A robot's elbow joins its drive to the forearm's roll drive. Datum: elbow axis z; wrist toward -x, y up (mm).

- Elbow reducer, from the -z side: seat z -55, pilot 160, sixteen M8 on 175.
- Motor plate, from the +z side: seat z -23, spigot 140, body 218 with a 232 lip from z 31, eight M8 on 184.
- Roll reducer: axis y 155, z 0; seat x -219 facing -x; pilot 115, flange 147, twelve M5 on 132.
- Its belt case: face z 82, four M5 at 64 × 120 about (-197, 155); belt at x -174.5.
- Lower arm: below z -120 outside the reducer, except a stop block up to z -84, 44 wide at radius 144. Forearm square, it stands at 254° from x; travel ends 79° down, 98° up, each on a buffer 20 high: the lower one sits on the housing's lug, the upper one on the block. Peak 1,029 N m.
- Cables enter the -z side at (-35, 175) through 65 × 36 and are plugged from the rear. The leads of the elbow and roll motors leave the +z side through four M20 × 1.5 glands.
- Coolant splash; 300 a year.

Two drives on crossing directions and a cable room call for one hollow body, and it rides at the arm's end, so I cast it in A356. At 300 a year a sand pattern and cores pay; a metal mould doesn't.

A 244 mm barrel holds the elbow drive. Its 160 and 140 mm bores are finished on one axis, so that the motor's gear runs true in the reducer. A box about 142 mm high, with 7 mm side walls, lies over the barrel and ends in the roll reducer's ring.

The stop lugs decide the barrel's wall. Peak torque at a 142 mm radius is 1,029/0.142 = 7.2 kN. Each lug blends in with R8, and behind it the 9 mm wall swells inward to about 16 mm and is tied to the reducer's seat.

A milled 26 × 92 window passes the belt. The 78 × 98 mouth at the rear faces an internal rib that can carry the sockets.

The model, in build123d:

```python
"""Elbow housing."""

import math
from functools import cache
from build123d import *

ELBOW_OFFSET = 155
J3_FOLD, J3_RAISE = 78, 97  # the range of J3, the elbow's axis, from square; the long forearm stops short of the shoulder
OVERRUN = 1  # degrees from the end of a range to its buffer
STOCK, DRAFT = 3, 1.2  # machining stock and draft of the castings
LEAD = 0.5  # lead-in chamfer of bores and spigots
RING_LEAD = (1.5, 2.6)  # width and length of the 30 degree lead-in of a milled bore that an O-ring enters
SLIP = 0.03  # clearance of a spigot in its H7 bore, and of a bearing that is set in retaining compound
MILLED_PLAY = 0.15  # the same in a seat that an end mill circles; the screws hold the place
PLUG_THREAD = 10
PLUG_SEAT = 16
ARM_BUFFER = (30, 20, 8, 12)
GAUGE_D, GAUGE_DEPTH = 6, 6  # reamed holes for the pins and gauges that set each axis to zero


def milled(pilot):
    """The seat of a bought unit's pilot."""
    return round(pilot - SLIP + MILLED_PLAY, 2)


def circle_of(pcd, count, start=0.0, x=0.0, y=0.0):
    turns = [math.radians(start + 360 * k / count) for k in range(count)]
    return [(x + pcd / 2 * math.cos(t), y + pcd / 2 * math.sin(t)) for t in turns]


def corners_of(width, height, x=0.0, y=0.0):
    return [(x + i * width / 2, y + j * height / 2) for i, j in ((1, 1), (-1, 1), (-1, -1), (1, -1))]


def groups_of(pcd, groups, count, step):
    """Bolts in groups, one on each post of a reducer's carrier."""
    return [p for k in range(count) for p in circle_of(pcd, groups, (k - (count - 1) / 2) * step)]


def level(z, up=1):
    """A face at height z that looks up or down. Seen from below, y runs the other way."""
    return Plane((0, 0, z), (1, 0, 0), (0, 0, up))


def end_face(x, way, y=0.0):
    """A face across the x axis, centred at height y, that looks along it."""
    return Plane((x, y, 0), (0, 1, 0), (way, 0, 0))


def mirrored(points):
    return [(p[0], -p[1], *p[2:]) for p in points]


class Cycloid40:
    """Two-stage cycloidal reducer of J3. z = 0 is the seat of its case, the output looks up"""
    od, flange, pilot, back, barrel, out_d, out_z = 190, 20, 160, 18, 156, 135, 51
    screw, bolts = 8, circle_of(175, 16, 11.25)
    out_screw, out_bolts, out_thread = 10, groups_of(100, 3, 3, 25), 22
    dowel, out_seal = circle_of(100, 3, 60)[0], 76


class Wave32:
    """Hollow strain wave unit of J4. z = 0 is the seat of its flange, the output looks up"""
    od, flange, body, depth, out_z, length, bore, shaft, out_d, in_d = 147, 11, 115, 32.5, 25, 65.5, 36, 44, 97, 54
    screw, bolts = 5, circle_of(132, 12, 15)
    out_screw, out_bolts, out_thread = 5, circle_of(72, 12, 15), 7.5
    in_screw, in_bolts, in_thread, in_z = 4, circle_of(45, 6), 4.5, out_z + 1 - length
    dowel = (36, 0)


MOTOR_GAP = 50  # from a large motor's face to its reducer's seat
GLAND_PLATE = (98, 58)
GLAND_WINDOW = (65, 36, 6)
GLAND_SCREWS = corners_of(83, 32)
GLAND_SEAT = (GLAND_PLATE[0] + 6, GLAND_PLATE[1] + 6, 11)
FLANK = 1.5  # what the draft takes off a stop's flank at the height of its buffer
STOP_ANGLE = 164
ARM_STOP = (28, 44, -84)
J3_GAUGE_R = 116  # with the forearm square to the arm, a pin passes through the hub into a notch of the elbow's barrel
J3_SEAT_Z = -55
BARREL_R, BARREL_Z, BARREL_WALL = 122, (-116, 30), 9
CUP_D = 218
CUP_FLOOR = 18
CUP_LIP = (232, 8)
CUP_SPIGOT, CUP_BORE, LIP_SEAT = (140, 9), CUP_D + 2, CUP_LIP[0] + 2
CUP_SEAT_Z = J3_SEAT_Z + MOTOR_GAP - CUP_FLOOR
CUP_SCREWS = [p for a in (-22.5, 22.5) for p in circle_of(184, 4, a)]
CASING_X, CASING_H, CASING_W, CASING_WALL = (-186, 85), 142, 144, 7
NOSE_R, RING_D, RING_X = 82, 192, (-241, -222)
J4_SEAT_X, J4_RECESS, J4_BORE_L = -219, 150, 44
WEB, WEB_Z = [(-232, 84), (-112, -28), (-60, 100), (-200, 130)], (-46, 36)
WEB_POCKET, WEB_POCKET_D = (-146, 60), 46
TOP_PADS, TOP_PAD, TOP_PAD_Y = (-126, 42), (26, 116), 244  # M8, for the user's valves and feeders
LUG_Z, LUG_BUFFER_R = (-113, -83), 142  # the two lugs that stop J3; the tip of the rear one stands proud of the barrel
LUG_SEAT = ARM_STOP[1] / 2 - FLANK + ARM_BUFFER[1]
ELBOW_LUG = [(100, LUG_SEAT), (158, LUG_SEAT, 3), (158, LUG_SEAT + 18, 8), (66, LUG_SEAT + 56)]
ELBOW_LUGS = [(STOP_ANGLE + 90 - J3_FOLD - OVERRUN, -1), (STOP_ANGLE + 90 + J3_RAISE + OVERRUN, 1)]  # where the arm's block is when it meets each, and the lug's side
LUG_BLEND, LUG_ROOT = 8, 22  # the blend of a lug into the barrel, and the degrees from the arm's block to that root
SWELL_R, SWELL_TIE = 104, 80  # behind each root the barrel's wall swells inward to this radius, and is tied to the reducer's seat over so many degrees
J3_NOTCH = (GAUGE_D, 20, 2.9)
J4_GAUGE = circle_of(172, 1, 225)[0]
ELBOW_PLUG, GREASE_WAY = Plane((BARREL_R - 4, 0, -34), (0, 1, 0), (1, 0, 0)), 5  # lets the old grease out of J3
ELBOW_CLIP = (-20, 176, 62)
REAR_FACE = end_face(CASING_X[1] + 3, 1, 168)
REAR_COVER, REAR_MOUTH, REAR_SCREWS = (108, 128), (78, 98), corners_of(94, 114)
ELBOW_GLANDS = Plane((-35, 175, -CASING_W / 2 - 2), (1, 0, 0), (0, 0, -1))
CASE_X = (-238, -156)
CASE_H = 142
CASE_Z = (82, 151)
CASE_PAD = (CASE_X[1] - CASE_X[0] + 20, CASE_H + 10)
CASE_SCREWS = corners_of(64, 120, sum(CASE_X) / 2, ELBOW_OFFSET)
LEAD_GLAND = 20
LEAD_GLAND_SEAT = 30
LEAD_GLAND_Z = CASING_W / 2 - 1.5
LEAD_HOLES = {"J3 power": (-88, 108), "J3 encoder": (-128, 108), "J4 power": (-112, 201), "J4 encoder": (-6, 201)}
BELT_WINDOW, BELT_WINDOW_X = (26, 92, 8), -174.5  # milled, so that the plate in the belt case that takes the roll motor's screws dips into it with 1.5 to spare
JUNCTION_FACE, JUNCTION_RIB = end_face(10, 1, REAR_FACE.origin.Y).shift_origin((10, REAR_FACE.origin.Y, -4)), (12, 144, 40)  # a bracket on a rib faces the rear mouth; the rib's thickness, top and reach
JUNCTION_SCREWS = [(-30, -24), (-30, 28)]
UP, DOWN = (Align.CENTER, Align.CENTER, Align.MIN), (Align.CENTER, Align.CENTER, Align.MAX)
CUT = Mode.SUBTRACT
SLOPE = math.tan(math.radians(DRAFT))


def outline(points, plane=Plane.XY):
    """A closed outline through (u, v) or (u, v, corner radius)."""
    area = sum(a[0] * b[1] - a[1] * b[0] for a, b in zip(points, [*points[1:], points[0]]))
    with BuildSketch(plane) as sketch:
        Polygon(*[p[:2] for p in (points if area > 0 else points[::-1])], align=None)
        for p in points:
            if len(p) > 2:
                fillet(sketch.vertices().sort_by_distance((*p[:2], 0))[0], p[2])
    return sketch.sketch


def half_section(points):
    return outline(points, Plane.XZ)


def pad(width, height, radius, plane=Plane.XY, x=0.0, y=0.0):
    return outline([(*p, radius) for p in corners_of(width, height, x, y)], plane)


def span(xs, ys, radius, plane=Plane.XY):
    return pad(abs(xs[1] - xs[0]), abs(ys[1] - ys[0]), radius, plane, sum(xs) / 2, sum(ys) / 2)


def downward(sketch):
    return -sketch.face()


def holes(plane, points, d, depth):
    with Locations(plane), Locations(*points):
        Cylinder(d / 2, depth, align=DOWN, mode=CUT)


def skim(plane, points, d, height=2 * STOCK):
    """Spot faces: all that stands above the plane is cut away."""
    with Locations(plane), Locations(*points):
        Cylinder(d / 2, height, align=UP, mode=CUT)


def seat(plane, d, depth, lead=(LEAD, LEAD)):
    """A bore with its lead-in."""
    with Locations(plane):
        Cylinder(d / 2, depth, align=DOWN, mode=CUT)
        Cone(d / 2, d / 2 + lead[0], lead[1], align=DOWN, mode=CUT)


def mill_off(plane, width, height, x=0.0, y=0.0, stock=4 * STOCK):
    """A faced pad: the stock above the plane is cut away."""
    with Locations(plane), Locations((x, y)):
        Box(width, height, stock, align=UP, mode=CUT)


def gland_pad(plane, thread_l=11):
    """The faced and tapped seat of a split gland."""
    extrude(pad(*GLAND_SEAT, plane), STOCK + 1, mode=CUT)
    holes(plane, GLAND_SCREWS, 5, thread_l)


def draft_stock(x, way, reach, y=0.0):
    """Gives the stock on a face across the x axis its draft from the parting z = 0; at the reach it ends at x."""
    extrude(outline([(x, reach), (x + way * reach * SLOPE, 0), (x, -reach), (x + 8 * way, -reach), (x + 8 * way, reach)], Plane.XZ.offset(-y)), reach, both=True, mode=CUT)


def buffer_hole(plane):
    holes(plane, [(0, 0)], ARM_BUFFER[2], ARM_BUFFER[3] + 2)


J4_AXIS = Axis((0, ELBOW_OFFSET, 0), (1, 0, 0))
CORED_WINDOW, WINDOW_DEPTH = (BELT_WINDOW[0] - STOCK, BELT_WINDOW[1] - 2 * STOCK, BELT_WINDOW[2]), 26


def about_j4(points):
    """Half a section through the forearm's axis, from (x, radius)."""
    return outline(points, Plane((0, ELBOW_OFFSET, 0)))


def elbow_lug(angle, side):
    return outline([(u, side * v, *r) for u, v, *r in ELBOW_LUG], level(LUG_Z[0]).rotated((0, 0, angle)))


FOLD_LUG = level(sum(LUG_Z) / 2).rotated((0, 0, ELBOW_LUGS[0][0]))
FOLD_BUFFER = Plane(FOLD_LUG.from_local_coords((LUG_BUFFER_R, -LUG_SEAT, 0)), FOLD_LUG.x_dir, FOLD_LUG.y_dir)


@cache
def elbow_outside():
    far, near = BARREL_Z
    ys = (ELBOW_OFFSET - CASING_H / 2, ELBOW_OFFSET + CASING_H / 2 + 1)
    with BuildPart() as casing:
        extrude(span((CASING_X[0] - CASING_WALL - 1, CASING_X[1]), ys, 10), CASING_W / 2, taper=DRAFT)
        fillet(casing.edges().group_by(Axis.Z)[-1], 8)
        for x in TOP_PADS:
            extrude(span((x - TOP_PAD[0] / 2, x + TOP_PAD[0] / 2), (ys[1] - 10, TOP_PAD_Y + STOCK), 5), TOP_PAD[1] / 2, taper=DRAFT)
        y = REAR_FACE.origin.Y
        extrude(span((CASING_X[1] - 12, REAR_FACE.origin.X + STOCK + 1), (y - REAR_COVER[0] / 2 - 1, y + REAR_COVER[0] / 2 + 1), 3), REAR_COVER[1] / 2 + 1, taper=DRAFT)
        mirror(about=Plane.XY)
        extrude(span((CASE_X[0] - 1, CASE_X[1] + 2), (ELBOW_OFFSET - CASE_H / 2 - 1.5, ELBOW_OFFSET + CASE_H / 2 + 2.5), 9), CASE_Z[0] + STOCK + 0.5, taper=DRAFT)
        extrude(pad(GLAND_PLATE[0] + 2, GLAND_PLATE[1] + 2, 8, ELBOW_GLANDS.offset(-3)), 3 + STOCK, taper=5)
        with Locations(level(near + STOCK)):  # clear of the motor plate
            Cone(CUP_LIP[0] / 2 + 1, CUP_LIP[0] / 2 + 4, 70, align=UP, mode=CUT)
    with BuildPart() as web:
        extrude(outline(WEB), WEB_Z[1], taper=6)
        extrude(downward(outline(WEB)), -WEB_Z[0], taper=6)
        fillet(web.edges().group_by(Axis.Z)[0] + web.edges().group_by(Axis.Z)[-1], 16)
        Cylinder(BARREL_R - 3, 200, mode=CUT)
    with BuildPart() as elbow:
        revolve(half_section([(0, far), (BARREL_R + far * SLOPE, far, 4), (BARREL_R, 0), (BARREL_R - 1, near + STOCK), (0, near + STOCK)]), Axis.Z)
        front = RING_X[0] - STOCK
        revolve(about_j4([(front - 3, 0), (front - 3, RING_D / 2), (RING_X[1], RING_D / 2, 5), (RING_X[1] + 6, NOSE_R, 5), (-168, NOSE_R, 30), (-130, CASING_H / 2 - 6), (-130, 0)]), J4_AXIS)
        draft_stock(front + 0.5, -1, RING_D / 2 + 1, ELBOW_OFFSET)
        add([casing.part, web.part])
        split(bisect_by=level(CASE_Z[0] + STOCK + 0.5), keep=Keep.BOTTOM)
        for lug in ELBOW_LUGS:
            extrude(elbow_lug(*lug), LUG_Z[1] - LUG_Z[0])
            fillet(elbow.edges(Select.NEW).filter_by_position(Axis.Z, LUG_Z[0] + 1, LUG_Z[1] + 1), LUG_BLEND)
        for plane, depth in ((level(WEB_Z[1] + 30), 30 + WEB_Z[1] - 2), (level(WEB_Z[0] - 10, -1), 6 - WEB_Z[0])):
            with Locations(plane), Locations(WEB_POCKET if plane.z_dir.Z > 0 else mirrored([WEB_POCKET])[0]):
                Cone(WEB_POCKET_D / 2 - 2, WEB_POCKET_D / 2 + 1, depth, align=DOWN, mode=CUT)
    return elbow.part


@cache
def elbow_rooms():
    """The casing with the seat of the J4 reducer, and the barrel with that of J3"""
    high, wide = CASING_H / 2 - CASING_WALL - 1, CASING_W / 2 - CASING_WALL
    with BuildPart() as casing:
        extrude(span((CASING_X[0], CASING_X[1] - 12), (ELBOW_OFFSET - high, ELBOW_OFFSET + high), 10), wide, both=True)
        fillet(casing.edges().filter_by(Plane.XY), 9)
        Cylinder(BARREL_R + 5, 200, mode=CUT)
        front, body, room = RING_X[0] - STOCK - 5, Wave32.body / 2 - STOCK, Wave32.od / 2 - 1
        revolve(about_j4([(front, 0), (front, room), (J4_SEAT_X - STOCK, room), (J4_SEAT_X - STOCK, body), (CASING_X[0] + 10, body), (CASING_X[0] + 10, 0)]), J4_AXIS)
        extrude(pad(GLAND_PLATE[0] + 2, GLAND_PLATE[1] + 2, 8, ELBOW_GLANDS.offset(-16)), 16, mode=CUT)
        extrude(pad(*GLAND_WINDOW, ELBOW_GLANDS.offset(-20)), 20 + STOCK + 1)
        holes(level(wide), [ELBOW_CLIP[:2]], 16, wide - ELBOW_CLIP[2])
        holes(level(wide), LEAD_HOLES.values(), LEAD_GLAND_SEAT, 3)
        x, (thick, top, reach) = JUNCTION_FACE.origin.X, JUNCTION_RIB
        extrude(span((x - thick, x), (BARREL_R, top), 3), reach, both=True, mode=CUT)
        extrude(pad(*REAR_MOUTH, 10, REAR_FACE.offset(-24)), 24 + 2 * STOCK)
        extrude(pad(*CORED_WINDOW, level(wide - 12), BELT_WINDOW_X - STOCK / 2, ELBOW_OFFSET), CASE_Z[0] + STOCK + 13 - wide)
    far, near = BARREL_Z
    with BuildPart() as barrel:
        bore, wall, cup = CUP_SPIGOT[0] / 2 - STOCK, BARREL_R - BARREL_WALL - 2, CUP_D / 2 + 1 - STOCK
        pilot, step = Cycloid40.pilot / 2 - STOCK, J3_SEAT_Z + Cycloid40.back + 2 - STOCK
        revolve(half_section([(0, far - 2), (wall, far - 2), (wall, J3_SEAT_Z + 14, 4), (100, J3_SEAT_Z + 14, 3), (98, J3_SEAT_Z - STOCK), (pilot, J3_SEAT_Z - STOCK), (pilot, step), (bore, step),
                              (bore, CUP_SEAT_Z + STOCK), (cup, CUP_SEAT_Z + STOCK), (cup, near + STOCK + 1), (0, near + STOCK + 1)]), Axis.Z)
        for angle, side in ELBOW_LUGS:
            root = angle + side * LUG_ROOT
            with BuildSketch(level(far).rotated((0, 0, root))):
                Circle(wall + 1)
                with Locations((SWELL_R - BARREL_R, 0)):
                    Circle(BARREL_R, mode=CUT)
            extrude(amount=step - far, mode=CUT)
            tie = half_section([(Cycloid40.od / 2, J3_SEAT_Z - STOCK), (wall, J3_SEAT_Z - STOCK), (wall, step), (Cycloid40.od / 2, step)])
            revolve(Rot(0, 0, root - SWELL_TIE / 2) * tie, Axis.Z, SWELL_TIE, mode=CUT)
    return casing.part, barrel.part


J4_RING, J4_SEAT = end_face(RING_X[0], -1, ELBOW_OFFSET), end_face(J4_SEAT_X, -1, ELBOW_OFFSET)
TOP_FACE = Plane((0, TOP_PAD_Y, 0), (1, 0, 0), (0, 1, 0))
TOP_HOLES = [(x, s * 44) for x in TOP_PADS for s in (1, -1)]

with BuildPart() as elbow:
    add(elbow_outside())
    for room in elbow_rooms():
        add(room, mode=CUT)
    skim(level(BARREL_Z[1]), [(0, 0)], LIP_SEAT)
    holes(level(BARREL_Z[1]), [(0, 0)], CUP_BORE, BARREL_Z[1] - CUP_SEAT_Z)
    seat(level(CUP_SEAT_Z), CUP_SPIGOT[0], CUP_SEAT_Z - J3_SEAT_Z, RING_LEAD)
    holes(level(CUP_SEAT_Z), CUP_SCREWS, 8, 16)
    skim(level(J3_SEAT_Z, -1), [(0, 0)], Cycloid40.od + 14)
    seat(level(J3_SEAT_Z, -1), Cycloid40.pilot, Cycloid40.back + 2, RING_LEAD)  # finished together with the motor plate's pilot, so that the input gear runs true
    holes(level(J3_SEAT_Z, -1), Cycloid40.bolts, Cycloid40.screw, 18)
    skim(J4_RING, [(0, 0)], RING_D + 10, 10)
    holes(J4_RING, [(0, 0)], J4_RECESS, J4_SEAT_X - RING_X[0])
    seat(J4_SEAT, milled(Wave32.body), J4_BORE_L)
    holes(J4_SEAT, Wave32.bolts, Wave32.screw, 11)
    holes(J4_RING, [J4_GAUGE], GAUGE_D, GAUGE_DEPTH)
    extrude(pad(*J3_NOTCH, level(BARREL_Z[0]), 0, J3_GAUGE_R), GAUGE_DEPTH, mode=CUT)
    buffer_hole(FOLD_BUFFER)
    with Locations((sum(CASE_X) / 2, ELBOW_OFFSET, CASE_Z[0])):
        Box(*CASE_PAD, 20, align=UP, mode=CUT)
    holes(level(CASE_Z[0]), CASE_SCREWS, 5, 13)
    extrude(pad(*BELT_WINDOW, level(CASE_Z[0]), BELT_WINDOW_X, ELBOW_OFFSET), -WINDOW_DEPTH, mode=CUT)
    skim(level(LEAD_GLAND_Z), LEAD_HOLES.values(), LEAD_GLAND_SEAT)
    holes(level(LEAD_GLAND_Z), LEAD_HOLES.values(), LEAD_GLAND, 16)
    holes(JUNCTION_FACE, JUNCTION_SCREWS, 5, JUNCTION_RIB[0])
    holes(level(CASING_W / 2), [ELBOW_CLIP[:2]], 6, CASING_W / 2 - ELBOW_CLIP[2])
    skim(ELBOW_PLUG, [(0, 0)], PLUG_SEAT)
    holes(ELBOW_PLUG, [(0, 0)], PLUG_THREAD, 9)
    holes(ELBOW_PLUG, [(0, 0)], GREASE_WAY, ELBOW_PLUG.origin.X - CUP_SPIGOT[0] / 2 + 1)
    for x in TOP_PADS:
        mill_off(TOP_FACE, TOP_PAD[0] + 10, TOP_PAD[1] + 10, x)
    holes(TOP_FACE, TOP_HOLES, 8, 14)
    mill_off(REAR_FACE, REAR_COVER[0] + 10, REAR_COVER[1] + 10)
    holes(REAR_FACE, REAR_SCREWS, 5, 11)
    gland_pad(ELBOW_GLANDS)

result = elbow.part
```
